The thin ABS cover of a bench instrument has no bosses, and it needs five fixing points along its lower edge. That makes 7,500 a year.

Each stands on a 2 mm steel floor, against an upright flat on the cover's inner wall. The flat is 11 wide between routed corners of radius 3.5, and ends 12 above the floor in a ledge about 1 mm deep, which should rest on your part. An M3 x 6 screw comes up through a Ø3.4 hole in the floor, 8 mm from the flat. The cover comes off for service, so the thread must last.

The worst load is 25 N at the screw, downwards when the instrument is lifted by one side, or sideways when the cord is pushed in.

ABS bonds to an ABS wall with solvent, so the lug is a plain block sawn from flat bar, 12 x 12 and 14 long. Its height fills the space under the ledge, which then passes any push on the cover straight down to the floor. Its width runs 0.5 mm into the routed corner on each side, where the wall has risen only 0.04 mm. The 0.08 mm left for cement clears that, so the block's edges can stay square.

The bond is 12 x 12 mm. With 25 N acting 8 mm away from it, the pull at its edge is 25 x 8 / 288 = 0.7 MPa, which is modest for a solvent joint.

Threads cut in ABS wear out with service, so a Ø4 hole takes a brass M3 insert, 5 long. The insert is wider than the floor's hole, so the screw clamps brass to steel and doesn't pull it out of the plastic. There is 4 mm of ABS beside the insert. The hole is 8 deep, which leaves room for melted plastic.

The part in OpenSCAD (millimetres):

```openscad
// Lug. Cemented into its seat in the skirt, up against the ledge; takes a case screw.

$fn = 96;
eps = 0.01;

DRILL_POINT = 118;

LUG = 12;
LUG_L = 14;
LUG_HOLE_Y = 8;
INSERT_D = 4;
LUG_HOLE = 8;


// The room of a drilled hole under z = 0, with its point.
module drilled(d, depth) {
    r = d / 2;
    rotate_extrude()
        polygon([
            [0, eps],
            [r, eps],
            [r, -depth],
            [0, -depth - r / tan(DRILL_POINT / 2)]
        ]);
}


module lug() {
    difference() {
        translate([-LUG / 2, 0, 0])
            cube([LUG, LUG_L, LUG]);
        translate([0, LUG_HOLE_Y, 0])
            rotate([180, 0, 0])
                drilled(INSERT_D, LUG_HOLE);
    }
}

lug();
```
